Design the lower eye of a lift table's hydraulic cylinder. There are two cylinders a table, so 800 eyes a year.

The eye turns on a fixed shaft of 24.95 mm, through about 9° in each lift. Two bought bushes go in it, each 25 mm inside, 28 mm outside and 30 mm long. Along the shaft, the supports on either side leave 72 mm, centred on the cylinder. A beam's face runs 22.5 mm from the shaft's axis, behind the eye, and the eye must not touch it. On the other side the eye is welded into a hollow in the steel disc that closes the barrel; the disc is 70 mm across.

The cylinder pushes with up to 36.8 kN. The site is dusty, and fitters carry a grease gun for M6 nipples.

The eye is a plain turned ring in weldable S355: 42 mm outside, 28 mm inside and 70 mm long. The outside is set by the beam, since a radius of 21 mm passes its face by 1.5 mm. The 28 mm bore then leaves a 7 mm wall. The length leaves 1 mm at each support.

The two bushes share the push over 60 mm of length: 36,800 / (25 x 60) = 25 MPa, which lined bushes take easily at this slow swing.

Pressed in 1 mm below each end, the bushes leave an 8 mm gap in the middle. An M6 hole drilled through the wall meets that gap, so grease reaches both bushes and pushes dust outward. Chamfers of 1 mm lead the bushes in. They are pressed in after the eye has been welded, because the heat would spoil them. The weld also pulls the bore out of round, so the bore is left undersize until then, and is finished to 28 H7 and chamfered before the bushes go in.

The model, in FreeCAD:

```python
"""Barrel eye. The shaft's axis is Z. The disc lies toward +Y and the beam toward -Y, so the grease hole is clear of both."""

import FreeCAD as App
import Part
from FreeCAD import Vector

BARREL_EYE_D, BARREL_EYE_L, BARREL_EYE_BORE = 42, 70, 28
EDGE = 1
TAP, TAP_DEPTH = 6, 10
CLEARANCE = 1  # the hole's cutter starts this far outside the barrel

base = Vector(0, 0, -BARREL_EYE_L / 2)
barrel = Part.makeCylinder(BARREL_EYE_D / 2, BARREL_EYE_L, base).cut(
    Part.makeCylinder(BARREL_EYE_BORE / 2, BARREL_EYE_L, base)
)
rims = [e for e in barrel.Edges if isinstance(e.Curve, Part.Circle)]
barrel = barrel.makeChamfer(EDGE, rims)

# The tapped hole runs through one wall into the bore
tapped_hole = Part.makeCylinder(
    TAP / 2,
    TAP_DEPTH + CLEARANCE,
    Vector(-BARREL_EYE_D / 2 - CLEARANCE, 0, 0),
    Vector(1, 0, 0),
)

result = barrel.cut(tapped_hole)
Part.show(result)
```
